Inner frame of an outdoor switch: it carries the live circuit board and the cables. z is up from the foot, y back from the front, x from the middle.

- A cover slides over it, inside 204 mm wide at z 21 and 200 at z 262; screws from behind at x ±60, z 40.
- Board underside at y 38.6; screws at x/z -70/149, 77.5/202, -84/249, -30/249, 84/249. A 2 mm panel stands below it, z 139 to 141. A jack 66 mm wide, its middle at x 23.7, has solder joints on the board's underside, just above the panel.
- Door pins, 6 mm with 3.5 mm flats, y 9, slide from z 146 to 138, then turn 90°. Arms run outside x 98, with tails 30 mm long. Hold the door up against 80 Nmm.
- An M6 screw at y 25 clamps the door's lug upward at z 14.2. The shut door reaches y 35.5 there and closes the front half of each cable opening.
- Eight network and two power cables of up to 7 mm, plugs fitted; two metres of 2 mm fibre, radius 25 or more.
- Earth screws: M4 at x/z -15/120, M3 at -15/173. A strap 8 mm wide and 0.5 mm thick joins them: it starts at y 48 on the M4, passes behind the panel and ends against the board's underside.

20,000 a year.

Live parts call for a flame-rated plastic, so this is PC-ABS V0, injection moulded and open to the front. Walls are 2.2 mm.

Cables with plugs must be laid in from the front. I centre 20 knock-outs of 8 mm on the end wall's front edge, each held by a web about 0.5 mm thick. Tie posts stand between them, and two spools of 30.5 mm radius take the fibre.

Each hinge cheek has a track with a 3.9 mm entry at z 146. It passes the pin's flats only while the door is upright. Below, the track ends in a 6.4 mm round where the pin turns. A sprung tongue 30 mm long, cut from the cheek, catches the door's tail. Its nose, 27 mm from the root, gives 1.4 mm, a strain of 1.5 x 2.7 x 1.4 / 27² = 0.8%.

Posts carry the board, and the lock and earth screws get seats for metal inserts. Windows in the floor let mould blades form the undersides of the cable tabs.

CAD program (FreeCAD, mm):

```python
"""Tray."""

import FreeCAD as App
import Part
from FreeCAD import Vector
from math import cos, radians, sin, tan

HEIGHT, WIDTH, DEPTH = 304, 212, 71
WALL, EDGE_R, GAP = 2.2, 7, 0.3
DRAFT = 0.5
HOOD_TAPER = 0.2  # the sides close in toward the top
BACK, KNEE = 68.5, 49.2  # the back face, and where the sides turn into the bevels
SIDE_SLOPE, BEVEL, SKIRT_SLOPE, RIM_SLOPE = 2.5, 42, 11.5, 1
POLE_R, POLE_DEEP = 20, 3
SEAM, RIM, RIM_STEP_Y, RIM_STEP = 134, 21.2, 43, 1.8
FOOT_Y = 28  # where the door's foot meets the tray's skirt
UPPER_BACK = 59.8
HOOD_SCREWS = [(-60, 40), (60, 40)]
FLOOR, LEDGE, FLOOR_HALF, LEDGE_X = 55, 46.8, 86.4, 96.4
TRAY_TOP = 262
END_Z, END_Y, FLANGE_Z = 12, 35.8, 16
KNOCK_D, KNOCK_PITCH, KNOCKS = 8, 9.35, 10
KNOCK_X = [s * KNOCK_PITCH * (i + 1) for s in (-1, 1) for i in range(KNOCKS)]
DRAIN_X, DRAIN_Y, DRAIN = 40, 61, (11, 0.9)
TIE_Y, TIE_Z, TIE_LONG, TIE_REACH, TAB, TAB_RAMP = 30, 22, 7, 3.4, 1.4, 1
TIE_X = [s * KNOCK_PITCH * (i + 1.5) for s in (-1, 1) for i in range(KNOCKS - 1)]
HOOK_X, HOOK_Z = 89, 47
SPOOL_X, SPOOL_Z, SPOOL_R, SPOOL_Y = 46.5, 75, 30.5, 40
SILL_Y = 42.5
CHEEK_X, CHEEK_Z, CHEEK_Y = 95.8, (96, 127, 153, 179), 15
SLIT_Z, SLIT_WIDE, SLIT_END = 120.5, 2.5, 30
PIVOT_Y, PIVOT_Z, PIN_D, PIN_FLAT = 9, SEAM + 12, 6, 3.5
DROP = 8
TAIL_LONG = 30
TAIL_FRONT = 4.5
TAIL_BACK = 5
CATCH_Y, CATCH_TIP, CATCH_LONG, CATCH_SLIT = (27.5, 36.5), PIVOT_Z - DROP + TAIL_FRONT - GAP, 30, 1.5  # a spring tongue in each cheek holds the door open
NOSE_X, NOSE_WIDE, NOSE_RAMP = 100, 4, 30  # its nose stands 1.4 into the way of the arm's tail
LOCK_Y = 25
LOCK_D = 6
LOCK_BOSS = 13
LOCK_TOP = 26
COMB_Z = (11.8, 14.2)
PANEL_Z, PANEL_T, DECK_Y = 139, 2, 37
BOARD_T = 1.6
EARTH_HOLE = (-15, 34)
BOARD_SCREWS = [(-70, 10), (77.5, 63), (-84, 110), (-30, 110), (84, 110)]
JACK_X = 23.7
JACK = (66, 32, 27.4)
STRAP_T = 0.5
STRAP_WIDE = 8
EARTH_Y, EARTH_Z = 48, 120  # the face of the earth screw's boss
UNDER_BOARD, FLOOR_IN, LEDGE_IN = DECK_Y + BOARD_T, FLOOR - WALL, LEDGE - WALL
BOND_AT = (EARTH_HOLE[0], PANEL_Z + EARTH_HOLE[1])


def slope(degrees):
    return tan(radians(degrees))


def toward(x, z, angle, far):
    return x + far * cos(radians(angle)), z + far * sin(radians(angle))


def closed(points):
    return Part.makePolygon(points + points[:1])


def outline(profile, z):
    """A closed outline of x, y points at height z."""
    return closed([Vector(x, y, z) for x, y in profile])


def upright(profile, z, height):
    """A prism on x, y points, from z up."""
    return Part.Face(outline(profile, z)).extrude(Vector(0, 0, height))


def across(profile, half):
    """A prism on y, z points, reaching half to each side of the middle."""
    return Part.Face(closed([Vector(-half, y, z) for y, z in profile])).extrude(Vector(2 * half, 0, 0))


def loft(first, last):
    return Part.makeLoft([first, last], True, True)


def pair(shape):
    """The shape and its mirror image on the other side."""
    return [shape, shape.mirror(Vector(0, 0, 0), Vector(1, 0, 0))]


def wedge(first, last):
    """A block along y between two rectangles, each given as y, left, right, middle z and length."""
    (y1, left1, right1, z1, long1), (y2, left2, right2, z2, long2) = sorted([first, last])
    return Part.makeWedge(
        left1, y1, z1 - long1 / 2, z2 - long2 / 2, left2,
        right1, y2, z1 + long1 / 2, z2 + long2 / 2, right2,
    )


def rib(x, z, wide, long, tip, root, turn=0):
    """A drafted rib along y, wide by long at its tip."""
    grown = 2 * abs(root - tip) * slope(DRAFT)
    half = (wide + grown) / 2
    return wedge(
        (tip, x - wide / 2, x + wide / 2, z, long),
        (root, x - half, x + half, z, long + grown),
    ).rotated(Vector(x, tip, z), Vector(0, -1, 0), turn)


def post(x, z, d, tip, root):
    """A drafted round post along y, d across at its tip."""
    long = abs(root - tip)
    return Part.makeCone(d / 2, d / 2 + long * slope(DRAFT), long, Vector(x, tip, z), Vector(0, root - tip, 0))


def both(half):
    return half + [(-x, y) for x, y in reversed(half)]


def side_x(y, inset=0):
    return WIDTH / 2 + (EDGE_R - y) * slope(SIDE_SLOPE) - inset


def section(inset, front):
    """Corners of the case's cross-section, with sides, bevels and back moved in by inset."""
    knee, back = KNEE - inset * slope((90 - SIDE_SLOPE - BEVEL) / 2), BACK - inset
    return both([(side_x(front, inset), front), (side_x(knee, inset), knee), (side_x(knee, inset) - (back - knee) / slope(BEVEL), back)])


def case(inset=0, taper=HOOD_TAPER, radius=EDGE_R):
    """The case's outer form, or with an inset the room in it, open-ended above and below."""
    ends = (-30, HEIGHT + 10)
    insets = [inset + (z - RIM) * slope(taper) for z in ends]
    pole = Part.makeCone(
        POLE_R + insets[0], POLE_R + insets[1], ends[1] - ends[0], Vector(0, BACK + POLE_R - POLE_DEEP, ends[0])
    )
    body = loft(outline(section(insets[0], 0), ends[0]), outline(section(insets[1], 0), ends[1]))
    edges = [e for e in body.Edges if 0 < e.CenterOfMass.z < HEIGHT]
    return body.makeFillet(radius, edges).cut(pole)


def below_rim():
    """All that lies below the hood's edge, above the skirt's slope and behind the door's foot."""
    rim = lambda y: RIM - GAP / 2 - (y - EDGE_R) * slope(RIM_SLOPE)
    skirt = lambda y: (y - EDGE_R) * slope(SKIRT_SLOPE)
    y = FOOT_Y + GAP
    return across(
        [(y, skirt(y)), (DEPTH, skirt(DEPTH)), (DEPTH, rim(DEPTH) - RIM_STEP),
         (RIM_STEP_Y, rim(RIM_STEP_Y) - RIM_STEP), (RIM_STEP_Y, rim(RIM_STEP_Y)), (y, rim(y))],
        WIDTH,
    )


def hood_back(z):
    """The inside of the hood's back."""
    return BACK - (WALL + (z - RIM) * slope(DRAFT))


def tub(inset):
    """Corners of the tray's trough, open to the front."""
    shift = inset * slope(20)
    return both([(WIDTH / 2, -10), (WIDTH / 2, LEDGE - inset), (LEDGE_X - shift, LEDGE - inset), (FLOOR_HALF - shift, FLOOR - inset)])


def overhangs():
    """x, z, reach, width, front face and direction of each tab that stands out from a tie post, a fibre hook or a spool."""
    tabs = [(x, TIE_Z + 1.6, TIE_REACH, 3.2, TIE_Y, 0 if x > 0 else 180) for x in TIE_X]
    tabs += [(s * HOOK_X, HOOK_Z, 6, 4, TIE_Y + 1, 180 if s > 0 else 0) for s in (-1, 1)]
    for x in (-SPOOL_X, SPOOL_X):
        tabs += [(*toward(x, SPOOL_Z, a, SPOOL_R - TAB / 2), 6, 7, SPOOL_Y, a) for a in (45, 135, 225, 315)]
        tabs += [(*toward(x, SPOOL_Z, a, SPOOL_R - TAB / 2), 2.5, 5, SPOOL_Y, a + 180) for a in (0, 90, 180)]
    return tabs


def tab(x, z, reach, wide, y, angle):
    """Its tip is ramped, to lead a cable in."""
    front, back = reach + 0.5 - TAB_RAMP, reach + 0.5
    return wedge(
        (y, x, x + front, z, wide),
        (y + TAB, x, x + back, z, wide + 0.05),
    ).rotated(Vector(x, y, z), Vector(0, -1, 0), angle)


def tab_cores():
    """The room under each tab, which runs out through the floor."""
    return [rib(*toward(x, z, a, (TAB + reach) / 2 - 0.15), reach + 0.3, wide + 0.4, y + TAB, FLOOR + 3, a) for x, z, reach, wide, y, a in overhangs()]


def hinge_track():
    """The pins' track in the cheeks: an entry for their flats at the top, and a round end to turn in"""
    wide, entry, turn_z = PIN_D + 0.4, PIN_FLAT + 0.4, PIVOT_Z - DROP + 0.2
    x = CHEEK_X - 1
    start, end = Vector(x, PIVOT_Y + wide / 2, turn_z), Vector(x, PIVOT_Y - wide / 2, turn_z)
    turn = Part.Arc(start, Vector(x, PIVOT_Y, turn_z - wide / 2), end).toShape()
    lines = Part.makePolygon([
        end,
        Vector(x, PIVOT_Y - wide / 2, PIVOT_Z - entry / 2),
        Vector(x, 0, PIVOT_Z - entry / 2),
        Vector(x, 0, PIVOT_Z + entry / 2),
        Vector(x, PIVOT_Y + wide / 2, PIVOT_Z + entry / 2),
        start,
    ])
    return pair(Part.Face(Part.Wire([turn] + lines.Edges)).extrude(Vector(WALL + 2, 0, 0)))


def catch_slits():
    """What is cut from the cheeks round the door's catches"""
    low, high = CATCH_Y
    top = CATCH_TIP + CATCH_LONG
    profile = [(low - CATCH_SLIT, CATCH_TIP - CATCH_SLIT), (high + CATCH_SLIT, CATCH_TIP - CATCH_SLIT),
               (high + CATCH_SLIT, top), (high, top), (high, CATCH_TIP),
               (low, CATCH_TIP), (low, top), (low - CATCH_SLIT, top)]
    slit = Part.Face(closed([Vector(CHEEK_X - 1, y, z) for y, z in profile])).extrude(Vector(WALL + 2, 0, 0))
    ends = [e for e in slit.Edges if e.CenterOfMass.z > top - 0.01 and e.BoundBox.XLength > 1]
    return pair(slit.makeFillet(0.6, ends))


def catch_noses():
    root = CHEEK_X + WALL + 0.2
    ramp = (NOSE_X - root) / slope(NOSE_RAMP)
    profile = [(root, CATCH_TIP), (NOSE_X, CATCH_TIP + ramp), (NOSE_X, CATCH_TIP + ramp + 0.5), (root, CATCH_TIP + 2 * ramp + 0.5)]
    nose = Part.Face(closed([Vector(x, CATCH_Y[1], z) for x, z in profile])).extrude(Vector(0, -NOSE_WIDE, 0))
    return pair(nose)


def skirt_hollow():
    """The room in the drip skirt: up to the end wall, and behind the trough up to the flange."""
    trough = loft(outline(tub(0), END_Z), outline(tub(-10 * slope(DRAFT)), END_Z + 10))
    return (
        case(WALL, DRAFT, EDGE_R - WALL)
        .common(Part.makeBox(2 * WIDTH, 2 * DEPTH, FLANGE_Z, Vector(-WIDTH, -DEPTH, 0)))
        .cut(trough)
    )


def pocket(x, y, wide, long, z, height):
    """A drafted pocket with rounded corners, wide by long at its mouth."""
    w, h = wide / 2 - 1, long / 2 - 1
    core = [(x - w, y - h), (x + w, y - h), (x + w, y + h), (x - w, y + h)]
    return loft(
        outline(core, z).makeOffset2D(1),
        outline(core, z + height).makeOffset2D(1 - height * slope(DRAFT)),
    )


def slot(x, y, z, long, wide, height):
    r, h = wide / 2, (long - wide) / 2
    a, b = Vector(x - h, y - r, z), Vector(x + h, y - r, z)
    c, d = Vector(x + h, y + r, z), Vector(x - h, y + r, z)
    wire = Part.Wire([
        Part.LineSegment(a, b).toShape(),
        Part.Arc(b, Vector(x + h + r, y, z), c).toShape(),
        Part.LineSegment(c, d).toShape(),
        Part.Arc(d, Vector(x - h - r, y, z), a).toShape(),
    ])
    return Part.Face(wire).extrude(Vector(0, 0, height))


def end_hollows():
    """What is cored from the tray's lower end: the lock's hole and pockets, and the drains."""
    at = Vector(0, LOCK_Y, END_Z - 1)
    seat = Part.makeCylinder(3.5, COMB_Z[1] + 12 - END_Z, at)  # M6 heat-set insert, and a well for the melt
    lock = Part.makeCylinder(LOCK_D / 2 + 0.3, LOCK_TOP - END_Z + 1.2, at)
    pockets = [pocket(x, 37.7, 3.8, 13.6, END_Z - 1, LOCK_TOP - END_Z - 1) for x in (-2.7, 2.7)]
    drains = [slot(x, DRAIN_Y, FLANGE_Z - 1, *DRAIN, 4) for x in (-DRAIN_X, DRAIN_X)]
    return [seat, lock] + pockets + drains


def insert_seats():
    """For the earth screw's M4 and the bond screw's M3 heat-set insert"""
    seats = ((EARTH_HOLE[0], EARTH_Z, 4, FLOOR), (*BOND_AT, 3, FLOOR_IN))
    return [Part.makeCylinder((d + 1) / 2, end - DECK_Y, Vector(x, DECK_Y, z), Vector(0, 1, 0)) for x, z, d, end in seats]


def rear_hollows():
    return [rib(0, LOCK_TOP - 4.5, LOCK_BOSS - 2 * WALL, 5.4, LEDGE - 0.5, FLOOR + 3), *tab_cores()]


# the cable bay, above and before the end wall
end_wall = across([(END_Y, 0), (END_Y, COMB_Z[1]), (FLOOR, COMB_Z[1] + 0.2), (FLOOR, 0)], WIDTH)
bay = upright(tub(WALL), 0, RIM).common(upright(section(WALL, -5), 0, RIM)).cut(end_wall)
end = case().common(below_rim()).cut(skirt_hollow()).cut(bay)

# knock-outs: thin discs on a thinner ring, bevelled to lead the door's comb in
end = (
    end
    .cut([Part.makeCylinder(KNOCK_D / 2 + 0.4, 0.6, Vector(x, END_Y, END_Z)) for x in KNOCK_X])
    .fuse(
        [Part.makeCone(KNOCK_D / 2 - 0.3, KNOCK_D / 2, 0.6, Vector(x, END_Y, END_Z)) for x in KNOCK_X]
        + [Part.makeCylinder(KNOCK_D / 2, 0.9, Vector(x, END_Y, END_Z + 0.6)) for x in KNOCK_X]
    )
    .cut([
        Part.makeCylinder(KNOCK_D / 2 + 0.2, 2, Vector(x, END_Y, END_Z + 1.1), Vector(0, -slope(2 * DRAFT), 1))
        for x in KNOCK_X
    ])
)

side_profile = both([(side_x(LEDGE, WALL + 0.5 + (z - RIM) * slope(DRAFT)), z) for z in (0, TRAY_TOP + 1)])
sides = Part.Face(closed([Vector(x, 0, z) for x, z in side_profile])).extrude(Vector(0, DEPTH, 0))
# the ledges' lead-in behind the hood's guide ribs
lead_in = across([(LEDGE_IN, TRAY_TOP - 8), (LEDGE_IN + 1.3, TRAY_TOP), (LEDGE_IN, TRAY_TOP)], WIDTH)
tray = (
    upright(tub(0)[1:-1] + tub(WALL)[-2:0:-1], COMB_Z[1], TRAY_TOP - COMB_Z[1])
    .common(sides)
    .cut(lead_in)
    .fuse(end)
)

# the lock's boss
boss_top = lambda y: LOCK_TOP + (y - LOCK_Y - LOCK_D / 2) * slope(DRAFT)
left, right = Vector(-LOCK_BOSS / 2, LOCK_Y, COMB_Z[1]), Vector(LOCK_BOSS / 2, LOCK_Y, COMB_Z[1])
boss_front = Part.Arc(left, Vector(0, LOCK_Y - LOCK_BOSS / 2, COMB_Z[1]), right).toShape()
boss_sides = Part.makePolygon([
    right,
    Vector(LOCK_BOSS / 2 + 0.3, FLOOR - 1, COMB_Z[1]),
    Vector(-LOCK_BOSS / 2 - 0.3, FLOOR - 1, COMB_Z[1]),
    left,
])
boss = (
    Part.Face(Part.Wire([boss_front] + boss_sides.Edges))
    .extrude(Vector(0, 0, LOCK_TOP))
    .common(across([(0, 0), (FLOOR, 0), (FLOOR, boss_top(FLOOR)), (0, boss_top(0))], LOCK_BOSS))
)

# spools for spare fibre, tie posts, hooks, and the sill and board rest with the panel's groove between them
spools = pair(
    post(SPOOL_X, SPOOL_Z, 2 * SPOOL_R, SPOOL_Y, FLOOR)
    .cut(post(SPOOL_X, SPOOL_Z, 2 * (SPOOL_R - TAB) - 0.25, FLOOR, SPOOL_Y))
)
ribs = [rib(x, TIE_Z + TIE_LONG / 2, TAB, TIE_LONG, TIE_Y, FLOOR) for x in TIE_X]
ribs += [rib(x, COMB_Z[1] + 2, TAB - 0.2, 5, END_Y + KNOCK_D / 2 + 1, FLOOR) for x in TIE_X]  # webs behind the end wall
ribs += [rib(s * HOOK_X, HOOK_Z, TAB, 7, TIE_Y + 1, FLOOR) for s in (-1, 1)]
ribs += [rib(s * (KNOCK_X[-1] + 5.2), COMB_Z[1] + 3.2, 1.2, 5, TIE_Y, FLOOR) for s in (-1, 1)]
ribs += [rib(0, PANEL_Z - 1.1, 2 * CHEEK_X + 1, 1.6, SILL_Y, FLOOR), rib(0, PANEL_Z + PANEL_T + 1.1, 2 * CHEEK_X + 1, 1.5, UNDER_BOARD, FLOOR)]
fittings = (
    spools[0].fuse(spools[1:] + ribs)
    .cut(rib(EARTH_HOLE[0], PANEL_Z + 1, STRAP_WIDE + 1, 10, EARTH_Y, DECK_Y))
    .cut(rib(JACK_X - 4, PANEL_Z + PANEL_T + 1.1, JACK[0] + 13, 2, SILL_Y, DECK_Y))  # room for the jack's solder joints
)
rests = [rib(JACK_X, PANEL_Z + 13, 8, 1.5, UNDER_BOARD, FLOOR)]  # a rest under the jack, between its rows of pins
rests += [post(x, PANEL_Z + y, 6, UNDER_BOARD, FLOOR) for x, y in BOARD_SCREWS]
rests += [post(*BOND_AT, 8, UNDER_BOARD + STRAP_T, FLOOR), post(EARTH_HOLE[0], EARTH_Z, 10, EARTH_Y, FLOOR)]  # for the earth strap's two inserts

# hinge cheeks
low, mid, shoulder, top = CHEEK_Z
cheeks = []
for s in (-1, 1):
    cheeks += [
        rib(s * (CHEEK_X + WALL / 2), (low + top) / 2, WALL, top - low, 3, LEDGE),
        rib(s * (CHEEK_X + 3), low + 0.7, 5, 1.4, CHEEK_Y, LEDGE),
        rib(s * (CHEEK_X - 0.4), PANEL_Z - 1.3, 2.4, 1.4, CHEEK_Y, LEDGE),
        rib(s * (CHEEK_X + 3), PIVOT_Z - DROP - TAIL_BACK - 1.05, 3.4, 2, PIVOT_Y + TAIL_LONG - 6, LEDGE),  # the tail's rest
    ]
cheek_fronts = [
    across([(0, low - 1), (CHEEK_Y, low - 1), (CHEEK_Y, low + 2), (CHEEK_Y - 4, mid - 15), (3, mid), (0, mid)], WIDTH),
    across([(0, shoulder), (3, shoulder), (CATCH_Y[0] - 8, top + 1), (0, top + 1)], WIDTH),
]
fittings = (
    fittings.fuse(rests + cheeks)
    .cut(cheek_fronts)
    .cut([rib(s * (CHEEK_X + WALL / 2), SLIT_Z, 2 * WALL, SLIT_WIDE, SLIT_END, 0) for s in (-1, 1)])
    .common(upright(tub(WALL / 2), 0, TRAY_TOP))
)
tray = tray.fuse(boss).fuse(fittings)

# behind the floor: bosses for the hood's screws, and runners on the hood's back
rear = [post(x, z, 7.5, hood_back(z), FLOOR - 1) for x, z in HOOD_SCREWS]
rear += [rib(x, z - 6, 1.4, 12, hood_back(z) - BACK + UPPER_BACK - 0.2, FLOOR - 1) for x, _ in HOOD_SCREWS for z in (SEAM, TRAY_TOP - 2)]
tray = (
    tray.fuse(rear)
    .cut(rear_hollows())
    .cut(end_hollows())
    .cut(hinge_track())
    .cut(catch_slits())
    .fuse(catch_noses())
    .fuse([tab(*sizes) for sizes in overhangs()])
)
screw_holes = [post(x, PANEL_Z + y, 2.1, FLOOR_IN, DECK_Y) for x, y in BOARD_SCREWS] + [post(x, z, 2.6, FLOOR, BACK) for x, z in HOOD_SCREWS]
tray = tray.cut(screw_holes).cut(insert_seats())

result = tray.removeSplitter()
Part.show(result)
```
